A bundle of wires, 8 mm thick, runs along the centre of a robot's rolling forearm. It twists by ±180° as the forearm rolls, and needs 360 mm of free length for that. Design the support that holds its moving end.

The datum is the floor of the hub at the forearm's rear, on the roll axis. The wires come up through a Ø15 plastic guard tube. Its Ø27.6 collar lies 0.1 mm below the floor and must not lift out. Around it, eight M4 screws on a Ø46 circle hold the hub to its gear, and any neighbouring two may also hold your part. The hub's bore is Ø62. The bundle must be gripped 150 to 170 mm above the floor, within a few millimetres of the axis, and must not turn in the grip. Assume a stray sideways pull of 50 N. One for each of 300 robots a year.

The grip is far from the only place to screw anything down, so this is a tall, slim angle of 3 mm S355, laser-cut and bent once.

The foot uses two of the hub's own screws, 17.6 mm apart, and needs no new holes. It is 28.5 mm wide and 19.5 deep, which fits the Ø62 bore. Its flat underside overlaps the guard tube's collar by 0.8 mm: little, but enough to keep it down.

The leg stands 7 mm off the axis, so the 8 mm bundle lies against it 3 mm off centre. It tapers to 12 mm and ends at 171 mm. Two ties, at 154 and 164 mm, sit in notches 2 mm deep, and together they keep the bundle from turning. A 50 N pull at the ties bends the leg's foot to about 180 MPa, and the plate at the screw holes to at most about 270 MPa, below the 355 MPa yield.

CAD program (FreeCAD, mm):

```python
"""Tube bracket. z = 0 is the hub's floor, and y = 0 the leg's face toward the bundle; the roll axis stands at x = 0, y = -7."""

import math
import FreeCAD as App
import Part
from FreeCAD import Vector

CLEAR = {3: 3.4, 4: 4.5, 5: 5.5, 6: 6.6, 8: 9, 10: 11, 12: 13.5}
BRACKET_T, BRACKET_FOOT, BRACKET_HOLES, BRACKET_REACH, TONGUE_W, TONGUE_L = 3, 19.5, 17.6, 14.25, 8, 44
TUBE_BRACKET_H = 171
TUBE_BRACKET_W = 28.5
TIE_NOTCH, TIE_BARB, TUBE_TIES = 6, 2, (154, 164)  # each tie lies in a pair of notches, so wide and deep

X, Y, Z = Vector(1, 0, 0), Vector(0, 1, 0), Vector(0, 0, 1)


def outline(origin, u_axis, v_axis, *points):
    """A face through corners (u, v) or (u, v, radius)."""
    corners = [origin + u_axis * p[0] + v_axis * p[1] for p in points]
    starts, ends, arcs = [], [], []
    for i, p in enumerate(points):
        corner = corners[i]
        if len(p) == 2:
            starts.append(corner)
            ends.append(corner)
            arcs.append(None)
            continue
        radius = p[2]
        back = (corners[i - 1] - corner).normalize()
        ahead = (corners[(i + 1) % len(corners)] - corner).normalize()
        half_angle = back.getAngle(ahead) / 2
        setback = radius / math.tan(half_angle)
        start, end = corner + back * setback, corner + ahead * setback
        middle = corner + (back + ahead).normalize() * (radius / math.sin(half_angle) - radius)
        starts.append(start)
        ends.append(end)
        arcs.append(Part.Arc(start, middle, end).toShape())
    edges = []
    for i, arc in enumerate(arcs):
        if arc:
            edges.append(arc)
        edges.append(Part.LineSegment(ends[i], starts[(i + 1) % len(starts)]).toShape())
    return Part.Face(Part.Wire(edges))


def tie_notch(middle, edge, inward):
    """The corners of a notch in an edge, as (along, across, radius)."""
    a, b, floor = middle - TIE_NOTCH / 2, middle + TIE_NOTCH / 2, edge + inward * TIE_BARB
    return [(a, edge, 0.5), (a, floor, 0.5), (b, floor, 0.5), (b, edge, 0.5)]


def bracket_leg(height):
    """Half the upright leg of a cable bracket, from its foot up: it tapers to a neck, and is notched for two ties."""
    w, wide = TUBE_BRACKET_W / 2, TONGUE_W + 2 * TIE_BARB
    head = [(wide / 2, TUBE_TIES[0] - 12, 3), *[(x, z, r) for tie in TUBE_TIES for z, x, r in tie_notch(tie, wide / 2, -1)], (wide / 2, height, 2)]
    return [(w, 16, 3), *head]


height = TUBE_BRACKET_H

t, w, foot, half = BRACKET_T, TUBE_BRACKET_W, BRACKET_FOOT, bracket_leg(height)

side = outline(X * -TONGUE_L, Y, Z, (0, height), (0, 0, 2 * t), (foot, 0), (foot, t), (t, t, t), (t, height))
front = outline(Vector(), X, Z, (w / 2, 0), *half, *[(-x, z, r) for x, z, r in half[::-1]], (-w / 2, 0))
part = side.extrude(X * (2 * TONGUE_L)).common(front.extrude(Y * foot))

foot_corners = [
    e for e in part.Edges
    if abs(e.CenterOfMass.y - foot) < 1e-3 and abs(abs(e.CenterOfMass.x) - w / 2) < 1e-3
]
part = part.makeFillet(3, foot_corners)

holes = [
    Part.makeCylinder(CLEAR[4] / 2, t + 2, Vector(s * BRACKET_HOLES / 2, BRACKET_REACH, -1))
    for s in (-1, 1)
]
result = part.cut(holes)
Part.show(result)
```
